Background: the drive shaft of a piston pump turning at 2,600 rpm; 2,000 are needed a year. Distances run from the mounting flange's face, positive into the pump, in mm.

- Coupling: spline of 15 teeth, 16/32 pitch, 30°, ending at -46 and used as far as -22; a 1/4-20 UNC screw in the end.
- Lip seal for a 32 shaft, between -2 and 5.
- Front taper bearing: 35 bore, from 14 to 32, pressed on from the front against a shoulder behind it.
- Rear taper bearing: 20 bore, from 154 to 169, put on and off by hand, with a 2 mm shim in front of it.
- Barrel and ball guide: 18-tooth spline of the same pitch, from 66.5 to 89.5, minor diameter 27, slid on from the rear.
- Loads: 180 N m, and a side force of 9.2 kN at 80.

Everything slides on from one end or the other, so the seats step down both ways from a 41 mm collar behind the front bearing. The seal's track is 32 mm and the bearing seat 35, so the cone passes the track without scratching it. The rear seat is 0.01 mm under size for fitting by hand.

I take 42CrMo4, turned, hobbed, hardened and ground between centres. The centre holes for that are 60° cones, 9 and 5 mm wide; in 90° cones a 60° centre would bear on an edge in front and on its tip behind. The rear one has a pilot 2.5 mm wide that runs 3.3 mm beyond the cone, so the centre's tip stays clear. Behind the input spline a 21 mm neck, 13 mm long, lets the hob run out before the shoulder. It is the weakest place in torsion: 16 × 180 N m / (π × 21³) = 99 MPa.

The waist is 26 mm, just under the 26.2 mm root of the barrel spline, so the hob runs clear there too and the barrel passes over it. Between the bearings' middles the side force bends it with about 310 N m, or 180 MPa.

CAD program (CadQuery, mm):

```python
"""Shaft."""

from math import acos, cos, pi, radians, sin, tan
import cadquery as cq

BEARING_FIT = 0.02  # interference on diameter: m5 under the front cone
CONE_SLIP = 0.01  # g5 under the rear cone, which lifts off by hand for shimming and to free the rotating group
FRONT_BEARING = (35, 62, 18, 14)
FRONT_BEARING_Y = 14
REAR_BEARING = (20, 42, 15, 12)
REAR_BEARING_Y = 154
SHIM_T = 2
MODULE, INPUT_TEETH, BARREL_TEETH = 25.4 / 16, 15, 18
SHAFT_END, INPUT_END, SHOULDER_Y, NECK_D = -46, -18, -5, 21  # the neck is 13 long, for the hob to run out clear of the shoulder
TRACK_D, TRACK_END = 32, 10  # the seal runs below the bearing's seat, so that the cone passes clear of its track
SHAFT_D, COLLAR_D, DRIVE_Y, SHAFT_TAIL = 26, 41, (65, 91), 170
END_THREAD, END_CORE, END_TAP, END_DRILL, CENTRES = 6.35, 5.1, 16, 20, (9, 5)  # 1/4-20 UNC
PILOT = (2.5, 5.5)  # in the rear centre hole: width, and depth from the shaft's end


def spline_radii(teeth):
    """Root and tip radius of a flat-root spline."""
    return (teeth - 1.5) * MODULE / 2, (teeth + 0.75) * MODULE / 2


def spline_gaps(teeth, start, end):
    """The gaps between a spline's teeth, with three points on each involute flank."""
    root, tip = spline_radii(teeth)
    pitch_r, outer, play = teeth * MODULE / 2, tip + 0.2, -0.05

    def involute(r):
        a = acos(pitch_r * cos(radians(30)) / r)
        return tan(a) - a

    def flank(r, side):
        tooth = (pi * MODULE / 2 + play) / 2 / pitch_r + involute(pitch_r) - involute(r)
        a = side * (pi / teeth - tooth)
        return r * cos(a), r * sin(a)

    middle = (root + outer) / 2
    gap = (
        cq.Workplane("XY")
        .moveTo(*flank(outer, -1))
        .threePointArc(flank(middle, -1), flank(root, -1))
        .threePointArc((root, 0), flank(root, 1))
        .threePointArc(flank(middle, 1), flank(outer, 1))
        .close()
        .extrude(end - start)
        .val()
    )
    return (
        cq.Workplane("XY", origin=(0, 0, start))
        .polarArray(0, 0, 360, teeth)
        .eachpoint(lambda loc: gap.moved(loc), useLocalCoordinates=True)
    )


SPLINES = [(INPUT_TEETH, SHAFT_END, INPUT_END), (BARREL_TEETH, DRIVE_Y[0] - 4, DRIVE_Y[1] + 4)]

tip, drive = spline_radii(INPUT_TEETH)[1], spline_radii(BARREL_TEETH)[1]
cone = FRONT_BEARING_Y + FRONT_BEARING[2]
track, front, rear = TRACK_D / 2, (FRONT_BEARING[0] + BEARING_FIT) / 2, (REAR_BEARING[0] - CONE_SLIP) / 2
body, neck, shim, undercut = SHAFT_D / 2, NECK_D / 2, REAR_BEARING_Y - SHIM_T, REAR_BEARING[0] / 2 - 0.3

# Input spline, seal track and front journal, waist, barrel spline and rear journal
shaft = (
    cq.Workplane("XZ")
    .moveTo(0, SHAFT_END)
    .lineTo(neck, SHAFT_END)
    .lineTo(tip, SHAFT_END + 2)
    .lineTo(tip, INPUT_END - 2.2)
    .lineTo(neck, INPUT_END + 0.3)
    .lineTo(neck, SHOULDER_Y - 2)
    .tangentArcPoint((neck + 2, SHOULDER_Y), relative=False)
    .lineTo(track - 1.6, SHOULDER_Y)
    .lineTo(track, SHOULDER_Y + 2.5)
    .lineTo(track, TRACK_END)
    .lineTo(front, FRONT_BEARING_Y)
    .lineTo(front, cone - 0.6)
    .tangentArcPoint((front + 0.6, cone), relative=False)
    .lineTo(COLLAR_D / 2, cone)
    .lineTo(COLLAR_D / 2, cone + 4)
    .lineTo(body, cone + 15)
    .lineTo(body, DRIVE_Y[0] - 4)
    .lineTo(drive, DRIVE_Y[0])
    .lineTo(drive, DRIVE_Y[1])
    .lineTo(body, DRIVE_Y[1] + 4)
    .lineTo(body, shim)
    .lineTo(undercut + 0.5, shim)
    .tangentArcPoint((undercut, shim + 0.5), relative=False)
    .lineTo(rear, shim + 1.5)
    .lineTo(rear, SHAFT_TAIL - 1.5)
    .lineTo(rear - 0.8, SHAFT_TAIL)
    .lineTo(0, SHAFT_TAIL)
    .close()
    .revolve(360, (0, 0, 0), (0, 1, 0))
)

for teeth, start, end in SPLINES:
    shaft = shaft.cut(spline_gaps(teeth, start, end))

# What a drill with a 140 degree point takes out, and a tap after it
end_hole = (
    cq.Workplane("XZ", origin=(0, 0, SHAFT_END))
    .polyline([
        (0, 0),
        (END_THREAD / 2, 0),
        (END_THREAD / 2, END_TAP),
        (END_CORE / 2, END_TAP),
        (END_CORE / 2, END_DRILL),
        (0, END_DRILL + END_CORE / 2 * tan(radians(20))),
    ])
    .close()
    .revolve(360, (0, 0, 0), (0, 1, 0))
)
shaft = shaft.cut(end_hole)

# 60 degree centre holes; in front the screw's hole clears the centre's tip, behind a pilot does
for d, z, up in [(CENTRES[0], SHAFT_END, 1), (CENTRES[1], SHAFT_TAIL, -1)]:
    shaft = shaft.cut(cq.Solid.makeCone(d / 2, 0, d / 2 / tan(radians(30)), cq.Vector(0, 0, z), cq.Vector(0, 0, up)))
shaft = shaft.cut(cq.Solid.makeCylinder(PILOT[0] / 2, PILOT[1], cq.Vector(0, 0, SHAFT_TAIL), cq.Vector(0, 0, -1)))

result = shaft
```
